- Fixed half of the folding joint in a drone arm.
- Datum: centre of the closing face; x outward, y toward the hinge, z up.
- Two tube sleeves, 53 mm across, at z = ±55; their 59 × 4 mm flanges must end flush with the face.
- Hinge pin: 12 mm, vertical, at x = 0, y = 46. The moving half's knuckles fill z = ±(35 to 60).
- The moving half swings 106 degrees, then must stop on metal; its flat side is at y = 33.
- Latch lever: 8 mm thick, at z = 0, on an 8 mm vertical pivot at x = -24, y = -48. Shut, it reaches up to y = -37; opened 45 degrees, its tail must stop on metal at y = -36. A 6 mm lock pin goes through it at x = -9, y = -48, and must also lock the folded arm, through a hole in the moving half's upper knuckle: 15 mm from the hinge axis and, with the arm open, 37 degrees from x toward y.
- Load: 883 N m upward bending; about 4 kN each at lower knuckle and latch.
- Outdoors; 400 a year.

Plate, knuckle and latch boss all run the same way, parallel to the hinge pin. One extruded 6061-T6 profile therefore gives them together, and milling removes what is not needed.

- **Plate:** 18 mm thick and 176 mm high. The sleeves sit in counterbores 4 mm deep, so the faces meet on flat metal. A 44 × 36 mm window between them saves weight.
- **Knuckles:** at z = ±(60.2 to 75), just outside the other half's. At the root, 4 kN at 13 mm gives 52 N m on 14.8 × 18 mm, or 65 MPa.
- **Stop:** a heel on the profile lies where the other half's side arrives at 106 degrees.
- **Latch boss:** 40 mm high, with an 8.4 mm slot, so the pivot is held above and below the lever.
- **Folded lock:** a 6.1 mm hole, 15 mm from the hinge axis, takes the lock pin.

The model, in FreeCAD:

```python
"""Inner leaf."""

import math
import FreeCAD as App
import Part
from FreeCAD import Vector

LEAD_IN = 0.5
TUBE_Z = 55
HALF_HEIGHT = 88
SLEEVE_D = 53
FLANGE_D, FLANGE_T = 59, 4
LEAF_T, LEAF_HALF, LEAF_CORNER = 18, 33, 3
LEAF_WINDOW = (44, 36, 9)
HINGE_Y, HINGE_PIN_D, KNUCKLE_R, HEEL_Y = 46, 12, 12, 64
PARK_R = 15  # the knuckles' holes, so far from the pin, meet when the arm is folded, and take the safety pin
BUSH_FLANGE_T = 1
TONGUE_Z = (35, 59)
FORK_Z = (TONGUE_Z[1] + BUSH_FLANGE_T + 0.2, 75)
BOSS_LENGTH, BOSS_Y, BOSS_HALF, SLOT_FLOOR_Y = 34, -59, 20, -36
LATCH_Y = -48
PIVOT_X = -24
SAFETY_X = -9
PIVOT_D = 8
SAFETY_D = 6
LEVER_T = 8
SLOT_HALF = LEVER_T / 2 + 0.2
FOLD_RANGE = 106
SIDES = (1, -1)


def polar(radius, angle):
    return radius * math.cos(math.radians(angle)), radius * math.sin(math.radians(angle))


def block(y_low, y_high, z_low, z_high):
    """A block across the whole thickness of the leaf and its boss."""
    reach = BOSS_LENGTH + 1
    return Part.makeBox(2 * reach, y_high - y_low, z_high - z_low, Vector(-reach, y_low, z_low))


def edges_along_x(shape):
    return [e for e in shape.Edges if e.BoundBox.YLength < 0.01 and e.BoundBox.ZLength < 0.01]


def lead_in(diameter, point, normal):
    """The cone that chamfers the mouth of a bore."""
    return Part.makeCone(diameter / 2 + LEAD_IN, diameter / 2 - LEAD_IN, 2 * LEAD_IN, point, -normal)


def leaf_section():
    """The extruded section of the leaf: plate, knuckle with its stop heel, and latch boss."""
    lean = math.radians(FOLD_RANGE - 90)
    heel = [((HINGE_Y - LEAF_HALF - rise * math.sin(lean)) / math.cos(lean), HINGE_Y + rise) for rise in (8, HEEL_Y - HINGE_Y)]  # where the other leaf's side comes to lie
    points = [(KNUCKLE_R, HINGE_Y), *heel, (4 - LEAF_T, HEEL_Y), (-LEAF_T, HEEL_Y - 4), (-LEAF_T, -LEAF_HALF), (-BOSS_LENGTH, -LEAF_HALF),
              (-BOSS_LENGTH, BOSS_Y + 4), (4 - BOSS_LENGTH, BOSS_Y), (0, BOSS_Y), (0, HINGE_Y - KNUCKLE_R)]
    points = [Vector(x, y, -HALF_HEIGHT) for x, y in points]
    x, y = polar(KNUCKLE_R, -45)
    arc = Part.Arc(points[-1], Vector(x, HINGE_Y + y, -HALF_HEIGHT), points[0])
    return Part.Face(Part.Wire(Part.makePolygon(points).Edges + [arc.toShape()]))


def leaf_front():
    """The plate seen along the tubes: square on the hinge side, round on the latch side."""
    plate = block(-LEAF_HALF, LEAF_HALF, -HALF_HEIGHT, HALF_HEIGHT)
    plate = plate.makeFillet(LEAF_CORNER, [e for e in edges_along_x(plate) if e.CenterOfMass.y > 0])
    return plate.makeFillet(LEAF_HALF, [e for e in edges_along_x(plate) if e.CenterOfMass.y < 0])


PARK_X, PARK_Y = polar(PARK_R, 90 - FOLD_RANGE / 2)
INNER_LEAF_HOLES = [(0, HINGE_Y, HINGE_PIN_D, -FORK_Z[1]), (PIVOT_X, LATCH_Y, PIVOT_D, -BOSS_HALF), (SAFETY_X, LATCH_Y, SAFETY_D + 0.1, -BOSS_HALF),
                    (-PARK_X, HINGE_Y + PARK_Y, SAFETY_D + 0.1, FORK_Z[0])]

low, high = FORK_Z
section = leaf_section().extrude(Vector(0, 0, 2 * HALF_HEIGHT))

front = leaf_front().multiFuse([
    block(LEAF_HALF - 6, HEEL_Y + 1, low, high),
    block(LEAF_HALF - 6, HEEL_Y + 1, -high, -low),
    block(BOSS_Y - 1, -LEAF_HALF + 1, -BOSS_HALF, BOSS_HALF),
])
slot = block(BOSS_Y - 2, SLOT_FLOOR_Y, -SLOT_HALF, SLOT_HALF)
width, height, corner = LEAF_WINDOW
window = block(-width / 2, width / 2, -height / 2, height / 2)
window = window.makeFillet(corner, edges_along_x(window))
part = section.common(front.cut(slot).cut(window))

normal = Vector(1, 0, 0)
for up in SIDES:
    point = Vector(0, 0, up * TUBE_Z)
    part = part.cut(Part.makeCylinder(SLEEVE_D / 2, LEAF_T + 1, point, -normal))
    part = part.cut(Part.makeCylinder(FLANGE_D / 2, FLANGE_T, point, -normal))
    part = part.cut(lead_in(FLANGE_D, point, normal))
for x, y, diameter, bottom in INNER_LEAF_HOLES:
    part = part.cut(Part.makeCylinder(diameter / 2, HALF_HEIGHT - bottom, Vector(x, y, bottom)))

result = part.removeSplitter()
Part.show(result)
```
